In a walking toy, a rod on each side links the front crank pin to the rocker of the hind leg. The pins are 68.3 mm apart and about 7.2 mm in diameter where the rod sits; the crank pin has a 0.6 mm fillet at its root. Measured outward from the toy's middle, the crank's face is at 17.1 mm and the front leg's link begins at 19 mm, so an eye has 1.9 mm there; on the rocker's pin it has 2 mm, from the housing at 17 mm to the rocker's arm at 19 mm; between the eyes the room reaches from the housing at 17 mm to the body at 22.2 mm. Walking takes about 4 N, at 93 turns a minute. A child's push on the hind foot reaches the rod as up to 150 N, in either direction. Left and right together make 400,000 a year.

Buckling under 150 N is the problem, since the eyes allow only a thin plate. I make it 1.5 mm thick. Alone, 8 mm wide at mid-length, it would buckle sideways at about 12 N. A rib 3 mm wide and 2.6 mm high uses the free room between the eyes and raises the second moment to 26.5 mm⁴. With hinged ends and a full-length rib that gives 146 N; mine stops 10 mm from each eye's centre, and the bare plate there, about 6.5 mm wide, brings the load down to about 80 N, roughly half of what is needed. So the rod relies on its eyes lying flat between their neighbours, which must be tested.

Acetal runs on the pins without bushes. The bores are 7.4 mm in 10.2 mm eyes; a 150 N pull gives 150 / (2 × 1.4 × 1.5) = 36 MPa beside the bore. Blends of 4 mm lead into the eyes.

One edge is straight and the other bowed. Both eyes are alike, each chamfered to clear the crank pin's fillet, so one mould serves both sides, end for end.

The part in CadQuery (millimetres):

```python
"""Rod. Both eyes are alike, so the left rod is the right one end for end. Its straight back and its rib stiffen it against buckling, but its eyes must also be held flat."""

import math
import cadquery as cq

RUN = 0.25
CRANK = (4, 43.5)
HIP = (-65, 45)
ROCKER_ARM = 14.5
ROCKER_LEAN = -10
PIN_D = 7
ROD_Z = (17.3, 18.8)
ROD_WIDE, ROD_EYE_D, ROD_BOW, ROD_RIB = 6, 10.2, -2.5, (3, 2.6, 10)  # the rib: width, height, and how far it ends from the eyes
ROD_BACK, ROD_FILLET = 2.5, 4  # its straight edge lies that far from the line of the eyes; the blend into an eye


def polar(at, r, angle):
    return at[0] + r * math.cos(math.radians(angle)), at[1] + r * math.sin(math.radians(angle))


ROD_LONG = round(math.dist(CRANK, polar(HIP, ROCKER_ARM, 90 + ROCKER_LEAN)), 1)

(wide, high, short), bore = ROD_RIB, PIN_D + 0.15 + RUN
thick = ROD_Z[1] - ROD_Z[0]
eyes = [(-ROD_LONG / 2, 0), (ROD_LONG / 2, 0)]

# The bowed edge runs concentric with an arc through the eyes, half the rod's width outside it
bow_r = ((ROD_LONG / 2) ** 2 + ROD_BOW**2) / (2 * abs(ROD_BOW))
reach = 1 + ROD_WIDE / 2 / bow_r
end_x, end_y = ROD_LONG / 2 * reach, (bow_r + ROD_BOW) * (1 - reach)

base = cq.Workplane("XY", origin=(0, 0, ROD_Z[0]))
rod = (
    base.moveTo(-ROD_LONG / 2, ROD_BACK)
    .lineTo(ROD_LONG / 2, ROD_BACK)
    .lineTo(end_x, end_y)
    .threePointArc((0, ROD_BOW - ROD_WIDE / 2), (-end_x, end_y))
    .close()
    .extrude(thick)
    .union(base.pushPoints(eyes).circle(ROD_EYE_D / 2).extrude(thick, combine=False))
)
rod = rod.edges("|Z").filter(lambda e: abs(e.Center().x) < ROD_LONG / 2).fillet(ROD_FILLET)
rod = rod.cut(base.pushPoints(eyes).circle(bore / 2).extrude(thick, combine=False))
rod = rod.faces("<Z").edges("%CIRCLE").edges(cq.selectors.RadiusNthSelector(0)).chamfer(0.3)  # clears the fillet of the crank's pin

rib = (
    cq.Workplane("XY", origin=(0, ROD_BOW / 4, ROD_Z[1]))
    .slot2D(ROD_LONG - 2 * short, wide)
    .extrude(high)
)

result = rod.union(rib)
```
